Body of an outdoor pan-tilt head, IP55, 60 a year. Datum: pan axis, z = 0 at the underside; x along the tilt axis.

- Below: a 68 mm bearing seat centres it, over a bearing that ends at z = -3; four M4 screws on a 90 mm circle, an O-ring outside them. A spindle, and at assembly its 53 mm wheel, passes through a 56 mm hole.
- Tilt axis at z = 65: bearings 47 x 12 mm, from x = ±62 to ±74. Sealed caps with 47 mm spigots and 47 x 1.5 mm O-rings seat at x = ±78, four M4 on 66 mm.
- Two stop pins, 5 mm, in the +x side at y = ±28.6, z = 56.
- Two drives stand at z = 13. M4 at (-31, -19), (42, -25), (25, 50.5), (46, 23); 3 mm dowels at (-21, -38), (17, 33).
- Clear room: 140 mm across, 118 between the bearings.
- Lid at z = 109: 148 mm recess, 3 mm deep, with a 1 mm gasket squeezed to 0.8, M4 at (±66, ±14).
- Drives give up to 7 N·m.

This is a thin drum with two thick sides, and milling it from solid would turn most of the block into chips. At 60 a year a sand-casting pattern pays, so it is A356, cast round one core.

The drum is 154 mm across with 5.5 mm walls. Toward the tilt bearings the room has flat sides at x = ±60, which leaves 18 mm of metal for the seats. Both are bored 47 mm in line, with a recess at each mouth for the cap's O-ring. The stop pins' holes run into the room from outside that O-ring, and a dry press fit is no sure seal: the pins are pressed in with retaining compound, which fills what gaps the fit leaves. They go in after the powder coat is baked, into clean holes that were masked from it. The outside tapers to 120 mm at the foot.

The floor is cast 2 mm high, then milled flat at z = 13. That thickness lets the two threads above the O-ring stay blind: 10.5 mm drilled, 2.5 mm left. A 67.85 mm spigot below fits the bearing seat. On top, a 2.2 mm rim centres the lid. Milling from four sides finishes all fits, and powder coat covers the rest.

The part in CadQuery (millimetres):

```python
"""Head housing. Heights are counted from the ground under the whole robot: the top of the neck, the part below, is at 1023, and is the brief's z = 0."""

import math
import cadquery as cq


def ring(count, circle, first=0):
    """Holes spaced evenly on a bolt circle."""
    turns = [math.radians(first + 360 * k / count) for k in range(count)]
    return [(circle / 2 * math.cos(t), circle / 2 * math.sin(t)) for t in turns]


def four(x, y):
    """Four holes at the corners of a rectangle."""
    return [(x, y), (-x, y), (-x, -y), (x, -y)]


PITCH = {3: 0.5, 4: 0.7, 5: 0.8, 6: 1, 8: 1.25, 10: 1.5}  # ISO metric coarse
CORE = {3: 2.5, 4: 3.3, 5: 4.2, 6: 5, 8: 6.8, 10: 8.5}
PILOT_PLAY = 0.05
TILT_Z = 1088
PAN_BEARING, PAN_BEARINGS_Z = (40, 68, 15), (967, 1005)  # 6008
NECK_TOP = 1023
NECK_SCREWS = ring(4, 90)
SPIGOT_D = 67.85  # in the neck's bearing seat
DRUM_R, DRUM_Z, DRUM_TOP, DRUM_FOOT_R = 77, 1046, 1132, 60
ROOM_R, ROOM_HALF, ROOM_Z, SEAT_D, SEAT_Z, FLOOR_HOLE = 71.5, 60, 1038, 124, 1036, 56
RIM_D = 148
RIM_H = 2.2
BOSS_D, BOSS_X, BOSS_SCREWS = 104, 78, ring(4, 66, 45)
BOSS_RECESS = (49.4, 2)
LID_SCREWS = four(66, 14)
MODULE = 1
WHEEL_TEETH = 50
WORM_D = 16
LEAD_ANGLE = math.degrees(math.asin(MODULE / WORM_D))
WHEEL_D = MODULE * WHEEL_TEETH / math.cos(math.radians(LEAD_ANGLE))
WORM_CENTRES = (WORM_D + WHEEL_D) / 2
TILT_WORM_X = 31
PAN_CLAMPS = [(-31, -19), (42, -25)]
TILT_FOOT_SCREWS = [(-17.5, -6), (10, 15)]
PAN_PIVOT, TILT_PIVOT, PIVOT_PIN = (-5, 21), (0, -14), (3, 12, 3)  # each bracket swings into mesh about a dowel: diameter, length, height above the floor
TILT_CLAMPS = [(TILT_WORM_X + y, WORM_CENTRES - x) for x, y in TILT_FOOT_SCREWS]
FLOOR_PINS = [(-PAN_PIVOT[1], PAN_PIVOT[0] - WORM_CENTRES), (TILT_WORM_X + TILT_PIVOT[1], WORM_CENTRES - TILT_PIVOT[0])]
TILT_BEARING = (25, 47, 12)
TILT_STOP = 93
STOP_ARM = (10, 5.3, 16)
STOP_PIN = (5, 30)
STOP_PIN_R = 30
STOP_PIN_TURN = math.radians(TILT_STOP) + math.asin((STOP_ARM[0] + STOP_PIN[0]) / 2 / STOP_PIN_R)
STOP_PINS = [(s * STOP_PIN_R * math.sin(STOP_PIN_TURN), -STOP_PIN_R * math.cos(STOP_PIN_TURN)) for s in (-1, 1)]


def turned(outline):
    """A turned piece, from the (diameter, z) corners of its outline. An outline begins and ends on an end face."""
    points = [(0, outline[0][1])] + [(d / 2, z) for d, z in outline] + [(0, outline[-1][1])]
    return cq.Workplane("XZ").polyline(points).close().revolve(360, (0, 0, 0), (0, 1, 0))


def level(z):
    return cq.Plane((0, 0, z), (1, 0, 0), (0, 0, 1))


def drill(on, points, d, depth):
    """Cylinders that go down from a face."""
    return cq.Workplane(on).pushPoints(points).circle(d / 2).extrude(-depth)


def tapped(on, points, size, depth):
    """Blind threads, drilled three pitches deeper."""
    return drill(on, points, size, depth).union(drill(on, points, CORE[size], depth + 3 * PITCH[size]))


TILT_ENDS = [cq.Plane((s * BOSS_X, 0, TILT_Z), (0, -1, 0), (s, 0, 0)) for s in (1, -1)]
DRUM = [(2 * DRUM_FOOT_R, NECK_TOP), (2 * DRUM_R, DRUM_Z), (2 * DRUM_R, DRUM_TOP)]
SPIGOT_Z = PAN_BEARINGS_Z[1] + PAN_BEARING[2]


def head_room(floor, top):
    """The room in the head housing, which the sand core leaves."""
    room = turned([(SEAT_D + 2, floor), (2 * ROOM_R, DRUM_Z + 3), (2 * ROOM_R, top)])
    return room.intersect(cq.Workplane("XY").box(2 * ROOM_HALF, 2 * DRUM_R, 2 * top))


def seat():
    """The milled floor that the worm brackets stand on."""
    depth = ROOM_Z - SEAT_Z
    sides = cq.Workplane(level(SEAT_Z)).rect(2 * ROOM_HALF - 3, 2 * SEAT_D).extrude(depth)
    return (
        cq.Workplane(level(SEAT_Z))
        .circle(SEAT_D / 2)
        .extrude(depth)
        .intersect(sides)
        .edges("|Z")
        .fillet(21)
    )


above = cq.Workplane(level(DRUM_TOP)).box(4 * BOSS_X, 2 * BOSS_D, BOSS_D, centered=(True, True, False))
bosses = drill(TILT_ENDS[0], [(0, 0)], BOSS_D, 2 * BOSS_X).cut(above)

housing = (
    turned(DRUM)
    .union(bosses)
    .union(drill(level(DRUM_TOP + RIM_H), [(0, 0)], RIM_D - 2 * PILOT_PLAY, RIM_H))
    .union(drill(level(NECK_TOP), [(0, 0)], SPIGOT_D, NECK_TOP - SPIGOT_Z))
    .cut(head_room(ROOM_Z, DRUM_TOP + 10))
    .cut(seat())
    .cut(drill(level(SEAT_Z), [(0, 0)], FLOOR_HOLE, SEAT_Z - SPIGOT_Z))
    .cut(drill(level(SEAT_Z), NECK_SCREWS + PAN_CLAMPS, 4, SEAT_Z - NECK_TOP))
    .cut(tapped(level(SEAT_Z), TILT_CLAMPS, 4, 8.4))  # blind, over the neck's O-ring
    .cut(drill(level(SEAT_Z), FLOOR_PINS, PIVOT_PIN[0], SEAT_Z - NECK_TOP))
    .cut(drill(TILT_ENDS[0], STOP_PINS, STOP_PIN[0], BOSS_X))  # into the room: the pins are pressed in with retaining compound, which seals them
    .cut(tapped(level(DRUM_TOP + RIM_H), LID_SCREWS, 4, 9))
)
for end in TILT_ENDS:
    housing = (
        housing.cut(drill(end, [(0, 0)], TILT_BEARING[1], BOSS_X))
        .cut(drill(end, [(0, 0)], *BOSS_RECESS))
        .cut(tapped(end, BOSS_SCREWS, 4, 8))
    )

result = housing
```
